This part closes the top of a heated food compartment and carries the plant housing above it. Datum: centre of its underside; x across, y to the rear, z up, in mm.

- Side walls weld underneath, inner faces at x ±336; corner posts reach x ±387.5, y ±281.
- The housing, about 40 kg, rests at z 37.9 on six 12 mm spacers with M5 screws from above: x −340/0/340, y ±268.
- Door magnets, M4 studs: x ±24, y ±281, z 10.5.
- Hoses pass at (−364, 30), (364, −30) and (−364, 140). Their end nuts, 19 across flats, must go through.
- M5 earthing stud at (362, −215).
- An insulating mat, 680 x 500 x 12, is laid in from above after welding.
- Hot below, with steam. Yearly need: 400.

Six supports share 40 kg, about 65 N each, so stiffness at the edges matters more than thickness. I use 1.52 mm 304 sheet, laser cut and folded, which welds to the walls without a change of steel.

The pan is 775 x 562 mm with flanges 37.9 mm high. The front and rear flanges return inward by 26 mm. These lips carry the spacers, with 6.4 mm holes for M5 clinch nuts on their centre line, 13 mm from the face. They are folded before the flanges, while the brake can still reach them. Between the lips 510 mm stays open, so the 500 mm mat drops straight in.

The magnets get 5.4 mm holes for M4 clinch nuts in the same two flanges. A 19 mm nut measures 22 mm over its corners, so the three hose holes are 26 mm. A 5 mm hole takes the earthing stud.

The part in CadQuery (millimetres):

```python
"""Roof."""

import cadquery as cq

T = 1.52
THICK = 1.9
SEAM = 0.4  # left open between the flanges at a folded corner
CLINCH_HOLE = {4: 5.4, 5: 6.4, 6: 8.7}  # for nuts; a stud's hole is its thread's size
WIDTH = 775
DEPTH = 562
FLOOR_Z = 167
CEILING_Z = 906
HOOD_Z = 947
WALL_H = CEILING_Z - FLOOR_Z
ROOF_LIP, SPACER_H = 26, 5
DECK_Z = HOOD_Z + THICK
ROOF_Z = DECK_Z - SPACER_H
SPACERS = [(x, y) for x in (-340, 0, 340) for y in (-268, 268)]
MAGNET_X = 24
MAGNET_Z = 380
MANIFOLD_X = 364
MANIFOLD_Y = -30
SPILL_DOWN = (-MANIFOLD_X, 140)
HOSE_HOLE = 26
ROOF_EARTH = (362, -215)
GROMMETS_AT = [(-MANIFOLD_X, -MANIFOLD_Y), (MANIFOLD_X, MANIFOLD_Y), ROOF_EARTH]
UP = (True, True, False)


def tray(length, width, height, t, lip):
    """A pan on z = 0 with four flanges that close at the corners; the long ones return inward."""
    bend = 2 * t
    inner_width = width - 2 * bend
    inner_length = length - 2 * bend

    # floor and short flanges
    ends = (
        cq.Workplane("XY")
        .box(length, inner_width, height, centered=UP)
        .edges("|Y and <Z")
        .fillet(bend)
        .cut(
            cq.Workplane("XY", origin=(0, 0, t))
            .box(length - 2 * t, inner_width, height, centered=UP)
            .edges("|Y and <Z")
            .fillet(t)
        )
    )

    # floor and long flanges, with their lips
    sides = (
        cq.Workplane("XY")
        .box(inner_length, width, height, centered=UP)
        .edges("|X")
        .fillet(bend)
        .cut(
            cq.Workplane("XY", origin=(0, 0, t))
            .box(inner_length, width - 2 * t, height - 2 * t, centered=UP)
            .edges("|X")
            .fillet(t)
        )
        .cut(
            cq.Workplane("XY", origin=(0, 0, height / 2))
            .box(inner_length, width - 2 * lip, height, centered=UP)
        )
    )

    # flanges carried on to the corners
    end_flanges = (
        cq.Workplane("XY", origin=(0, 0, bend))
        .pushPoints([(t / 2 - length / 2, 0), (length / 2 - t / 2, 0)])
        .box(t, width - 2 * (t + SEAM), height - bend, centered=UP)
    )
    side_flanges = (
        cq.Workplane("XY", origin=(0, 0, bend))
        .pushPoints([(0, t / 2 - width / 2), (0, width / 2 - t / 2)])
        .box(length, t, height - 2 * bend, centered=UP)
    )
    return ends.union(sides).union(end_flanges).union(side_flanges)


def holes(d, places, z=0, depth=12):
    """Tools for round holes, as deep both ways, at each place."""
    return (
        cq.Workplane("XY", origin=(0, 0, z))
        .pushPoints(places)
        .circle(d / 2)
        .extrude(depth, both=True)
    )


def catch_holes(z):
    return (
        cq.Workplane("XZ")
        .pushPoints([(-MAGNET_X, z), (MAGNET_X, z)])
        .circle(CLINCH_HOLE[4] / 2)
        .extrude(DEPTH, both=True)
    )


roof = (
    tray(WIDTH, DEPTH, ROOF_Z - CEILING_Z, T, ROOF_LIP)
    .cut(catch_holes(MAGNET_Z - WALL_H / 2))
    .cut(holes(CLINCH_HOLE[5], SPACERS, z=ROOF_Z - CEILING_Z))
    .cut(holes(5, [ROOF_EARTH]))
    .cut(holes(HOSE_HOLE, [*GROMMETS_AT[:2], SPILL_DOWN]))
)

result = roof
```
